This is the lowest cross member at the front of a small farm machine's body frame. It ties the frame's two sides together and carries the lower edge of a removable front panel.

Distances run from its right end; heights from its mid-height:
- Frame width to span: 794 mm.
- Lengthwise bars, 30 mm square, meet its rear face at 15 and 779 mm.
- Uprights, 30 mm square, stand on it at 15, 573 and 779 mm.
- The 2 mm panel has 6.6 mm holes at 19 and 569 mm (2 mm up) and at 594 and 704 mm (4 mm down). Only the front can be reached.
- Someone may lean on it with 300 N anywhere.
- Outdoors, with vibration. 300 a year.

All the neighbours are 30 mm square, so I take the same outside size: the joints are then flush, square-cut and easy to weld. Worst is 300 N halfway between the lengthwise bars, 764 mm apart: 57 N m. A 3 mm wall with rounded outer corners gives a section modulus of 2,550 mm³ and only 22 MPa.

The panel needs strong threads, but M6 in a 3 mm wall has just three turns, and no nut can be held inside the tube. I drill four 9 mm holes in the front wall for M6 rivet nuts, which go in from outside. They lie close to mid-height, where a downward load bends the bar least.

Mild steel tube is sawn to 794 mm, drilled, welded in and painted with the frame.

The part in CadQuery (millimetres):

```python
"""Front bar, drawn where it sits in the machine: x runs to the left, y to the rear, z up.

Its right end is at x = -294, its front face at y = -388 and its mid-height at z = 407.
"""

import cadquery as cq

BAR, FRONT = 30, -388
BAR_WALL = 3
BODY_X, CONSOLE_X = 279, 485  # middles of the bars
SILL_Z = 407
HOOD_X = BODY_X + BAR / 2
SKIN_X = CONSOLE_X + BAR / 2
PANEL_BOLTS = [(-275, 409), (275, 409), (300, 403), (410, 403)]

start = -HOOD_X
end = SKIN_X
wall = BAR_WALL

plane = cq.Workplane("YZ", origin=(start, FRONT + BAR / 2, SILL_Z))

bar = (
    plane.rect(BAR, BAR)
    .extrude(end - start)
    .edges("|X")
    .fillet(wall)
    .cut(plane.rect(BAR - 2 * wall, BAR - 2 * wall).extrude(end - start))
)

# Holes for the rivet nuts, through the front wall
rivet_nuts = (
    cq.Workplane("XZ", origin=(0, FRONT, 0))
    .pushPoints(PANEL_BOLTS)
    .circle(9 / 2)
    .extrude(-5)
)

result = bar.cut(rivet_nuts)
```
